Needed: the front face of a hollow bridge leg on a dispensing robot, 100 a year. It closes the leg between two side walls and carries a signal lamp toward the operator.

Measure from the deck top, the outer blade's inner face (x = 0, inward positive) and the front edge of the blade's foot (y = 0, rearward positive). The inner wall's outside is at x = 44 down to z = 49, then slants to x = 1.5 at z = 4. The head plate's underside is at z = 152, with its front edge at y = -100. The leg's back is at y = 143 near the deck.

With the bridge fully forward, fixtures 110 mm high come as near as y = -33. The bridge pushes each leg fore and aft with up to 300 N at z = 181.

The lamp snaps into a 6.2 mm hole, about 80 mm above the deck, and needs 14 mm behind it.

The head plate reaches 100 mm ahead of the foot, but fixtures stand in the way lower down. So the face rises straight at y = -12 for the first 50 mm, leans forward by 14 degrees up to z = 135, and only then turns sharply forward, under the head plate. At the fixtures' height it is at y = -27, still behind them.

One strip of 2 mm S235 with two folds makes all three faces. At the lower fold the push gives 300 x 131 / 153 = 257 N in the strip, and over 44 x 2 mm that is 3 MPa. Thin sheet is plenty, and it welds to both walls.

The strip is 44 mm wide, reaching from the blade to the inner wall's outside, whose edge it covers. Below z = 49 it tapers with that wall to 2.5 mm.

The lamp's hole is in the leaning face, 20 mm from the blade and 33 mm above the fold, with the hollow leg behind it.

CAD program (CadQuery, mm):

```python
"""Left leg front. The origin is on the bench, under the middle of the robot's front face: the brief's zero point is at x = -144, y = 640, z = 93 here, and the axes point the same way."""

import math
import cadquery as cq

Z = cq.Vector(0, 0, 1)
BASE_D = 790
LEG_X = (100, 148)
BLADE_T = 4
SKIN_T = 2
LEG_FRONT = 628
KNEE_Z = 143
TIP_Z = 97
LEG_CHIN = (607, 228)
LEG_NOSE = (540, 239)
BEAM_Z = 252
LEG_HEAD_T = 7
LEG_TOP, LEG_MID, LAMP_Z = BEAM_Z - LEG_HEAD_T, sum(LEG_X) / 2, 176


def bent(points, t):
    """The two faces of a bent strip: the points run along one face, the metal lies t to their left."""
    points = [cq.Vector(*p) for p in points]
    ways = [(b - a).normalized() for a, b in zip(points, points[1:])]
    near, far = [], []
    for p, u, v in zip(points, ways[:1] + ways, ways + ways[-1:]):
        q = p + Z.cross(u + v) * (t / (1 + u.dot(v)))
        near.append((p.x, p.y))
        far.append((q.x, q.y))
    return near, far


LEG_NOSE_LINE = [(LEG_FRONT, TIP_Z), (LEG_FRONT, KNEE_Z), LEG_CHIN, LEG_NOSE]
BLADE_X = LEG_X[1] - BLADE_T
LAMP_LEAN = math.degrees(math.atan2(LEG_FRONT - LEG_CHIN[0], LEG_CHIN[1] - KNEE_Z))

near, far = bent(LEG_NOSE_LINE[::-1], SKIN_T)
front = (
    cq.Workplane("YZ", origin=(LEG_X[0], 0, 0))
    .polyline(near + far[::-1])
    .close()
    .extrude(BLADE_X - LEG_X[0])
)

# the bends: inner radius SKIN_T, outer radius one thickness more
for corners, r in ((near[1:-1], SKIN_T), (far[1:-1], 2 * SKIN_T)):
    for y, z in corners:
        middle = ((LEG_X[0] + BLADE_X) / 2, y, z)
        front = front.edges(cq.selectors.NearestToPointSelector(middle)).fillet(r)

leg_front_view = (
    cq.Workplane("XZ")
    .polyline([
        (BLADE_X - 2.5, TIP_Z),
        (BLADE_X, TIP_Z),
        (BLADE_X, LEG_TOP),
        (LEG_X[0], LEG_TOP),
        (LEG_X[0], KNEE_Z - 1),
    ])
    .close()
    .extrude(-BASE_D)
)

# the lamp's hole, square to the leaning face
lamp_hole = (
    cq.Workplane("XZ", origin=(LEG_MID, LEG_FRONT, KNEE_Z))
    .transformed(rotate=(LAMP_LEAN, 0, 0))
    .moveTo(0, LAMP_Z - KNEE_Z)
    .circle(6.2 / 2)
    .extrude(2 * SKIN_T, both=True)
)

# the right leg's piece, turned into the left one's
result = front.intersect(leg_front_view).cut(lamp_hole).mirror("YZ")
```
